End wall of a 250 kg fuel cell pack. It braces the pack's box and lets the radiator's hot air out, and the gas outlets sit in it.

Datum: the rear wall's inside face and the base's top face; x forward, z up.
- It fits between two walls 280.7 mm apart, and reaches from the base to the lid at z = 586.7.
- The radiator stands directly inside it, from x = 19 to 199 and z = 291 to 576. Its air must not turn back into the pack.
- A shelf has its underside at z = 284.7. Below it lies the hydrogen tank's room, where leaked gas must not collect.
- Exhaust outlet M20 × 1.5 at (221.3, 562.7); relief outlet M16 at (259.3, 562.7). Each has a stem 12.7 mm long.
- The pack is lifted by crane at its two walls.
- 100 a year.

A flat plate closes the box. I cut it by laser from 12.7 mm S235 and weld it to walls and base, so the walls cannot fold when the crane lifts them. The thickness also gives both outlets the full length of their threads.

Six slots, 164 × 30 mm, lie in front of the radiator and stay 8 mm inside its sides. All air through them comes from the radiator's face, and little hot air can return round its edges. They open about 29,000 mm², more than half of that face. The bars between them are 13 mm high, and the slot corners are rounded 8 mm.

Hydrogen rises, so the tank's room needs its opening at the top. One more slot, 225 × 16 mm, ends 2 mm under the shelf. It runs further forward than the radiator's slots, as nothing stands in its way.

The part in OpenSCAD (millimetres):

```openscad
// Pack end. The radiator stands against its grille, so that no hot air comes back into the pack.
//
// Drawn where it stands in the tractor, y to the left: the brief's datum lies at x = 578.7, z = 205.34, and the plate from y = 372.3 to 385.

$fn = 96;

T5 = 4.76;
T8 = 7.94;
T13 = 12.7;
T25 = 25.4;

PLATFORM_Z = 162;
PLATFORM_UNDER = PLATFORM_Z - T5;
BULKHEAD_X = 880;
BAY_FLOOR_Z = PLATFORM_UNDER;
RUNNER_T = 10;
PACK_X = [566, BULKHEAD_X - T8];
PACK_HALF = 385;
PACK_TOP = 792;
PACK_Z = BAY_FLOOR_Z + T13 + RUNNER_T;
PACK_IN = [PACK_X[0] + T13, PACK_X[1] - T13];
PACK_DECK = PACK_Z + T25;
HOSE_Z = 768;  // hoses and the relief tube run under the lid
EXHAUST = [800, HOSE_Z];  // both open into free air, in the window in the tractor's left side
RELIEF = [838, HOSE_Z];
SHELF_Z = 490;
RADIATOR_X = 688;
RADIATOR_LENGTH = 180;

left = RADIATOR_X - RADIATOR_LENGTH / 2 + 8;
right = RADIATOR_X + RADIATOR_LENGTH / 2 - 8;

module oblong(u0, u1, v0, v1, radius = 0) {
    offset(r = radius)
        offset(delta = -radius)
            translate([u0, v0])
                square([u1 - u0, v1 - v0]);
}

// The profile is drawn in x and z.
translate([0, PACK_HALF, 0])
    rotate([90, 0, 0])
        linear_extrude(height = T13)
            difference() {
                translate([PACK_IN[0], PACK_DECK])
                    square([PACK_IN[1] - PACK_IN[0], PACK_TOP - PACK_DECK]);
                for (k = [0:5])
                    oblong(left, right, 522 + 43 * k, 552 + 43 * k, 8);
                oblong(left, PACK_IN[1] - 28, SHELF_Z - 18, SHELF_Z - 2, 7.9);  // airs the tank's room at its highest point
                translate(EXHAUST)
                    circle(d = 20);
                translate(RELIEF)
                    circle(d = 16);
            }
```
